This bulkhead closes the rear of the pod and carries the engine. Datum: the engine's axis, seen from behind.

- Engine: 7 kg, centred 150 mm behind you, on four M6 rubber mounts at ±85 across, ±52 up and down. Design for 3.8 g and 18 N m of torque.
- Ties: four rods with M5 ends run forward to the next frame, at ±106 across, ±30 up and down.
- Pod: your edge sits in a seat about 245 wide, reaching 76 above and 113 below.
- Floor: two tongues, 30 wide and 6 thick, centred ±45 across, underside 103 below.
- Leads and hose: five 20 mm rubber bushes, at ±30 across and 70 below, and at 0 and ±48 across and 58 above.

A metal shield covers the rear face against heat. Forty a year.

At 3.8 g the engine weighs 261 N and tips the bulkhead with 39 N m. Over mounts 104 mm apart that pulls about 190 N on each upper one.

Each tie stands only 30 mm from a mount, so the plate bends over a short distance: 190 N × 30 mm is 5.7 N m, or about 5 MPa across a 50 mm strip of 12 mm birch plywood. That is low for the wood. The thickness also gives a broad edge to bond into the pod's seat, and plywood is light for a stiff flat panel.

Outline, tongue slots and 20 mm bush holes are cut by laser; the screw holes, 6.6 mm for the mounts and 5.5 mm for the ties, are drilled. The slots leave some height over the tongues. The laser chars the outline and the slots, and glue holds poorly on char, so they are sanded back to clean wood before bonding. The wood is sealed against damp and oil, with bond areas masked so that glue reaches bare wood.

CAD program (build123d, mm):

```python
"""Firewall, drawn flat: x to port, y up, the engine's axis at (0, 215). The rear face is z = 0 and the front face z = 12.

The branches for other names cut the pod's other frames.
"""

import math
from bisect import bisect
from functools import cache
from itertools import accumulate
from build123d import *

PORT = 1
STARBOARD = -1
SIDES = {PORT: "port", STARBOARD: "starboard"}


def sin(angle):
    return math.sin(math.radians(angle))


def cos(angle):
    return math.cos(math.radians(angle))


def tan(angle):
    return math.tan(math.radians(angle))


POD_SKIN = 1.6
BOND = 0.1
PLY = 6
FRAME_PLY = 9
FIREWALL_PLY = 12
CLEAR = {2.5: 2.9, 3: 3.4, 4: 4.5, 5: 5.5, 6: 6.6, 8: 9}  # clearance holes
BUSH_HOLE = 20
PARTING = 225  # the formed shells part at the widest line and the nose is a piece of its own
POD_REAR = -630
POD_HALF = [(-670, 113), (-630, 128), (-560, 150), (-480, 163), (-400, 165), (520, 165), (650, 158), (775, 139), (872, 113), (954, 78), (980, 63)]
BELLY_LINE = [(-670, 118), (-630, 96), (-560, 62), (-490, 45), (-420, 42), (480, 42), (600, 46), (740, 62), (855, 91), (954, 136), (980, 152)]
BACK_LINE = [(-670, 295.9), (-14, 295.9), (8, 308), (30, 330), (62, 348), (120, 357), (200, 358), (480, 358), (600, 355), (715, 342), (865, 306), (954, 268), (980, 254)]
BELLY_FULL = [(-670, 3), (520, 3), (954, 2.3), (980, 2.3)]
BACK_FULL = [(-670, 7), (-14, 7), (30, 3.6), (120, 2.7), (520, 2.7), (954, 2.2), (980, 2.2)]
DRAFT = 4
FRAMES = {"Firewall": (POD_REAR, FIREWALL_PLY), "Rear wing frame": (-489, FRAME_PLY), "Front wing frame": (-45, FRAME_PLY), "Hatch frame": (255.5, FRAME_PLY), "Battery frame": (460.5, FRAME_PLY), "Nose frame": (780, FRAME_PLY)}
REAR_FRAME_X = FRAMES["Rear wing frame"][0]
FLOOR_Z, FLOOR_HALF, TENON, TENON_Y = 112, 110, 30, 45
FLOOR_TOP = FLOOR_Z + PLY
LONGERON_D, LONGERON_Y = 12, 147.5
COLLAR_L = 24
FIREWALL_INSET = 5
STRUTS = [(y, z) for y in (-106, 106) for z in (185, 245)]
SILL, SILL_X = (3, 16), (POD_REAR + COLLAR_L + 1, FRAMES["Nose frame"][0] + FRAME_PLY)  # it backs the seam at the parting
SILL_Z, SILL_INSET = PARTING - 2, POD_SKIN + 0.8
CAP_TOP = 293.7
CAP_SCREWS, CAP_SCREW_Z, WING_FRAME_R = (-129, -104, 104, 129), -17.5, 30  # the screws lie deep in the frame's corners, over the round of its opening
RACK = (12.7, 19.05)
RACK_Y = 30
RACK_Z = 70.5
VENT_WAY = (-146, 267)
TUNNEL = ((-28, 28), (89, 106))
SIDE_PORT = (132, 180)
HOSE_D = 6
LEG_Y = 70
LEG_Z = 80
LEG_SPLAY = 38
GEAR_BEAM_T, RETRACT_BACK, RETRACT_BOLTS = 4.76, 35, [(y, z) for y in (-17, 17) for z in (-11, 13)]
LEG_X = {1: REAR_FRAME_X + FRAME_PLY + GEAR_BEAM_T + RETRACT_BACK, -1: FRAMES["Battery frame"][0] - GEAR_BEAM_T - RETRACT_BACK}  # by the way the stowed leg points
LEG_NOTCH = 35
ENGINE_Z = 215
ISOLATORS = [(y, z) for y in (-85, 85) for z in (-52, 52)]
FIREWALL_PORTS = [(-30, -70), (30, -70), (0, 58), (-48, 58), (48, 58)]  # signals, generator, fuel hose, the two spark leads


def frame_at(origin, z_dir=(0, 0, 1), x_dir=None):
    return Location(Plane(origin=origin, z_dir=z_dir, x_dir=x_dir))


def spot(place, point=(0, 0, 0)):
    return (place * Location(tuple(point))).position


def window(xs, ys, r, mode=Mode.SUBTRACT):
    """A rounded rectangle between limits, in a sketch."""
    with Locations((sum(xs) / 2, sum(ys) / 2)):
        RectangleRounded(abs(xs[1] - xs[0]), abs(ys[1] - ys[0]), r, mode=mode)


def holes(points, d):
    with Locations(*points):
        Circle(d / 2, mode=Mode.SUBTRACT)


def grid(xs, ys):
    return [(x, y) for x in xs for y in ys]


def closed(*runs):
    """An outline from runs of points: two points give a line, more a spline, and lines close the gaps."""
    edges = []
    for run, following in zip(runs, runs[1:] + runs[:1]):
        run = [Vector(p) for p in run]
        if len(run) > 2:
            edges.append(Edge.make_spline(run, parameters=list(range(len(run)))))
        elif len(run) == 2:
            edges.append(Edge.make_line(*run))
        if (run[-1] - Vector(following[0])).length > 1e-6:
            edges.append(Edge.make_line(run[-1], following[0]))
    return Wire(edges)


def fair(table, x):
    """The value at x on a smooth curve through the table that never overshoots it."""
    rates = [(b[1] - a[1]) / (b[0] - a[0]) for a, b in zip(table, table[1:])]
    slopes = [rates[0], *(2 * p * q / (p + q) if p * q > 0 else 0 for p, q in zip(rates, rates[1:])), rates[-1]]
    k = min(max(bisect([row[0] for row in table], x) - 1, 0), len(rates) - 1)
    h = table[k + 1][0] - table[k][0]
    t = (x - table[k][0]) / h
    return (1 + 2 * t) * (1 - t) ** 2 * table[k][1] + t * (1 - t) ** 2 * h * slopes[k] + t * t * (3 - 2 * t) * table[k + 1][1] + t * t * (t - 1) * h * slopes[k + 1]


@cache
def arch(half, high, n, draft=DRAFT, count=16):
    """Evenly spaced (y, z) over half a superellipse from +half to -half; n: 2 an ellipse, 6 nearly square."""
    lean = min(tan(draft) * abs(high), 0.5 * half)
    turns = [180 * k / 720 for k in range(721)]
    rise = [abs(sin(t)) ** (2 / n) if 0 < t < 180 else 0 for t in turns]
    fine = [Vector((half - lean * r) * math.copysign(abs(cos(t)) ** (2 / n), cos(t)), high * r) for t, r in zip(turns, rise)]
    run = [0, *accumulate((b - a).length for a, b in zip(fine, fine[1:]))]
    spots = [(bisect(run, s := run[-1] * k / count) - 1, s) for k in range(1, count)]
    return [fine[0], *(fine[i] + (fine[i + 1] - fine[i]) * ((s - run[i]) / (run[i + 1] - run[i])) for i, s in spots), fine[-1]]


def inset_by(points, depth):
    """An arch moved inward by depth; its ends stay on the base line."""
    out, way = [], math.copysign(1, points[len(points) // 2].Y)
    for k, p in enumerate(points):
        along = (points[min(k + 1, len(points) - 1)] - points[max(k - 1, 0)]).normalized()
        q = p + Vector(-along.Y, along.X) * way * depth
        out.append(q if 0 < k < len(points) - 1 else Vector(q.X, 0))
    return out


@cache
def pod_arch(x, way, inset=0):
    """(y, height over the parting) of the back (way 1) or the belly (way -1)."""
    line, full = (BACK_LINE, BACK_FULL) if way > 0 else (BELLY_LINE, BELLY_FULL)
    here, ahead = (arch(fair(POD_HALF, s), fair(line, s) - PARTING, fair(full, s), count=20) for s in (x, x + 1))
    unit = [q - p for p, q in zip(here, inset_by(here, 1))]
    return [p + n * inset * math.hypot(1, n.dot(q - p)) for p, q, n in zip(here, ahead, unit)]


def sill_line(x, depth):
    """A point in plan, at a depth under the sill's outer face."""
    return Vector(x, fair(POD_HALF, x) - (SILL_INSET + depth) * math.hypot(1, fair(POD_HALF, x + 0.5) - fair(POD_HALF, x - 0.5)))


def leg_frame(way, side):
    """On the pivot: x along the stowed leg, which swings down to -z."""
    return frame_at((LEG_X[way], side * LEG_Y, LEG_Z), (0, -side * sin(LEG_SPLAY), cos(LEG_SPLAY)), (way, 0, 0))


def retract_bolts():
    return [(p.Y, p.Z) for side in SIDES for p in (spot(leg_frame(1, side), (0, y, z)) for y, z in RETRACT_BOLTS)]


def frame_outline(x, inset=POD_SKIN + BOND):
    """The inside of the shells at x, drawn flat as (y, z)."""
    back, belly = ([Vector(p.X, PARTING + p.Y) for p in pod_arch(x, way, inset)] for way in (1, -1))
    return Face(closed(back, belly[::-1]))


def rack_holes():
    with Locations(*grid((-RACK_Y, RACK_Y), [RACK_Z])):
        RectangleRounded(RACK[0] + 2 * BOND, RACK[1] + 2 * BOND, 0.3, mode=Mode.SUBTRACT)


def firewall_holes():
    holes([(y, ENGINE_Z + z) for y, z in ISOLATORS], CLEAR[6])
    holes([(y, ENGINE_Z + z) for y, z in FIREWALL_PORTS], BUSH_HOLE)
    holes(STRUTS, CLEAR[5])


name = "Firewall"

x, thickness = FRAMES[name]
narrow = x if x < 0 else x + thickness
with BuildPart() as part:
    with BuildSketch():
        add(frame_outline(narrow, FIREWALL_INSET) if name == "Firewall" else frame_outline(narrow))
        if name in ("Firewall", "Nose frame"):
            for s in SIDES:
                window((s * TENON_Y - TENON / 2 - BOND, s * TENON_Y + TENON / 2 + BOND), (FLOOR_Z - BOND, FLOOR_Z + 0.75 * thickness), 0.1)
            firewall_holes() if name == "Firewall" else window((-88, 88), (140, 282), 48)
        else:
            top = fair(BACK_LINE, narrow) - 32
            with BuildSketch(mode=Mode.SUBTRACT) as opening:
                with Locations((0, (FLOOR_Z + top) / 2)):
                    Rectangle(2 * FLOOR_HALF + 4, top - FLOOR_Z)
                fillet(opening.vertices().group_by(Axis.Y)[-1], 55 if x > 0 else WING_FRAME_R)
                for s in SIDES:
                    window((s * TENON_Y - TENON / 2, s * TENON_Y + TENON / 2), (FLOOR_Z - 5, FLOOR_TOP), 0.5)
                for y, z in STRUTS if name == "Rear wing frame" else ():
                    SlotCenterPoint((y + math.copysign(10, y), z), (y, z), 22, mode=Mode.SUBTRACT)
            holes([(s * LONGERON_Y, PARTING) for s in SIDES], LONGERON_D + 0.2)
            if x > 0:
                holes([(s * SIDE_PORT[0], SIDE_PORT[1]) for s in SIDES], 24)
            window(*TUNNEL, 8)
        for s in SIDES if x > SILL_X[0] else ():
            window((s * sill_line(narrow, SILL[0] + BOND).Y, s * 200), (SILL_Z - SILL[1] / 2 - BOND, SILL_Z + SILL[1] / 2 + BOND), 0.1)
        if name == "Rear wing frame":
            holes([VENT_WAY], HOSE_D + 3)
            holes(STRUTS, CLEAR[5])
        if name.endswith("wing frame"):
            rack_holes()
            holes([(y, CAP_TOP + CAP_SCREW_Z) for y in CAP_SCREWS], CLEAR[5])
        if name in ("Rear wing frame", "Battery frame"):
            holes(retract_bolts(), CLEAR[5])
        for s in SIDES if name in ("Front wing frame", "Hatch frame") else ():
            SlotCenterPoint((s * (LEG_Y + 30 * sin(LEG_SPLAY)), LEG_Z - 30 * cos(LEG_SPLAY)), (s * LEG_Y, LEG_Z), LEG_NOTCH, mode=Mode.SUBTRACT)
    extrude(amount=thickness, dir=(0, 0, 1))

result = part.part
```
